Keep dirt off the balls of a linear guide. At each end of the carriage, on each side, something soft must wipe the ball groove in the fixed steel track at 1 m/s. Take the ball centre line as datum. The groove has a radius of about 2.5 mm round it, and the track's face is 0.5 mm outboard. In the groove's floor is a slot for the grinding wheel's run-out, 1.6 mm wide, with 0.5 mm corners, which reaches 3.8 mm outboard.

The piece lies between a plastic end cap and a steel plate 11 mm high, which two pegs of the cap hold 1.3 mm apart. The pegs are 2 mm thick, 5 mm inboard and 2.5 mm above and below the datum. A 0.8 mm wire passes through 2 mm inboard; its bend begins inside the gap. The groove is lightly greased. 2,400 are needed a year.

Nitrile stands the grease, and a flat outline can be die cut from 1.5 mm sheet, with no mould. In the 1.3 mm gap the sheet is squeezed by 0.2 mm, which holds it and seals its faces. The pegs, not the screws' torque, set that squeeze.

The nose is a 2.8 mm radius round the ball line. It presses 0.3 mm into the flanks of the groove, while the straight edge beside it stays 0.5 mm off the track's face and adds no drag. But a round nose alone ends 1 mm short of the slot's floor, and dirt could pass along the slot to the balls. So the nose has a tongue 2 mm wide, with 0.5 mm corners, that reaches 4 mm from the ball line and presses 0.2 mm into the slot's sides and floor. The body is 11 mm high like the plate and reaches 8.5 mm inboard.

Two 2 mm holes fit the pegs and keep the nose in place. A third 2 mm hole lets the wire through; it is wider than the wire because the bend starts there.

The model, in CadQuery:

```python
"""Wiper. Built flat: x runs outboard from the carriage's middle, with the ball line at x = 24.5, and y runs up from the balls' height.

Its nose presses on both flanks of the track's groove, and its tongue fills the slot in the groove's floor.
"""

import cadquery as cq

CORNER_R = 1
BALL_D = 5
BALL_Y = 24.5
TURN_R = 5
TURN_Y = BALL_Y - TURN_R
RETURN_CAP_H = 11
WIPER_T = 1.5
WIPER_HEEL = 16
WIPER_BITE = 0.3
TONGUE_L = 4  # from the ball line; the slot's floor is at 3.8
TONGUE_W = 2  # the slot is 1.6 wide
TONGUE_R = 0.5
PEG_D = 2
PEGS = [(TURN_Y, -2.5), (TURN_Y, 2.5)]
RETAINER_TIP_Y = 22.5

nose = cq.Workplane("XY").center(BALL_Y, 0).circle(BALL_D / 2 + WIPER_BITE).extrude(WIPER_T)
tongue = (
    cq.Workplane("XY")
    .center(BALL_Y + TONGUE_L / 2, 0)
    .rect(TONGUE_L, TONGUE_W)
    .extrude(WIPER_T)
    .edges("|Z and >X")
    .fillet(TONGUE_R)
)
holes = (
    cq.Workplane("XY")
    .pushPoints([*PEGS, (RETAINER_TIP_Y, 0)])
    .circle(PEG_D / 2)
    .extrude(WIPER_T)
)

wiper = (
    cq.Workplane("XY")
    .center((WIPER_HEEL + BALL_Y) / 2, 0)
    .rect(BALL_Y - WIPER_HEEL, RETURN_CAP_H)
    .extrude(WIPER_T)
    .edges("|Z and <X")
    .fillet(CORNER_R)
    .union(nose)
    .union(tongue)
    .cut(holes)
)

result = wiper
```
